At each end of the robot's chassis a cross frame carries two outriggers. Two stays hold each frame to the end wall, and I need one stay that fits all four places.

The gap from frame to wall is 74 mm. Heights are from the chassis datum: the frame's face runs from 160 to at least 270 mm, and the wall from 50 to at least 427. Behind the wall, a tub side wall lies at 185 to 200 mm from the centreline, and the stay should carry into it. At the front a hose grommet reaches down to height 336 there.

Worst case is a single foot pushing at full pressure: 40 kN upward on one stay, acting 54 mm beyond the frame's near face. Mud and spray throughout. Quantity is 160 a year.

The stay is a short cantilever whose moment grows toward the wall, so its depth grows too. It is 98 mm deep at the frame and 180 mm at the wall, in 20 mm S355.

At the frame the moment is 40 kN × 54 mm = 2.2 kN m, which gives 67 MPa. At the wall it is 40 × 128 = 5.1 kN m, and the deeper section keeps that to 47 MPa. A straight bar 98 mm deep would reach 160 MPa at the wall weld.

At the frame, the edges stop at least 6 mm inside its height, which leaves a ledge for the weld. The top edge meets the wall at height 300, 36 mm below the grommet. A flat four-sided plate does all this, so it is laser-cut and welded on without bends or machining, and it fits either end of the chassis.

The model, in build123d:

```python
"""Cross stay, drawn lying flat: x runs from the frame's near face to the wall, y is the height above the chassis datum, and z is the thickness."""

import math
from build123d import *

REAR_X = -775
END_T = 12
CROSS_X, CROSS_IN, CROSS_T, CROSS_Z = (-915, 770), 42, 12, (160, 270)  # high enough to clear a ramp of 30 degrees


def joined(parts):
    """A closed wire through single points and three-point arcs, with straight lines between them."""
    edges = []
    for part, after in zip(parts, parts[1:] + parts[:1]):
        if len(part) == 3:
            edges.append(Edge.make_three_point_arc(*part))
        if (part[-1] - after[0]).length > 1e-6:
            edges.append(Edge.make_line(part[-1], after[0]))
    return Wire(edges)


def corners(*points):
    """An outline through (x, y) or (x, y, radius) corners."""
    parts = []
    for before, (x, y, *r), after in zip(points[-1:] + points[:-1], points, points[1:] + points[:1]):
        p = Vector(x, y)
        u, v = (Vector(*before[:2]) - p).normalized(), (Vector(*after[:2]) - p).normalized()
        half = math.radians(u.get_angle(v)) / 2
        parts.append([p + u * (r[0] / math.tan(half)), p + (u + v).normalized() * (r[0] / math.sin(half) - r[0]), p + v * (r[0] / math.tan(half))] if r and r[0] else [p])
    return joined(parts)


def blank(outline, *openings):
    face = Face(outline, list(openings))
    return face if face.normal_at().Z > 0 else -face


reach = REAR_X - END_T - CROSS_X[0] - CROSS_IN - CROSS_T
with BuildPart() as p:
    extrude(blank(corners((0, CROSS_Z[0] + 6), (reach, CROSS_Z[0] - 40), (reach, CROSS_Z[1] + 30), (0, CROSS_Z[1] - 6))), 20)

result = p.part
```
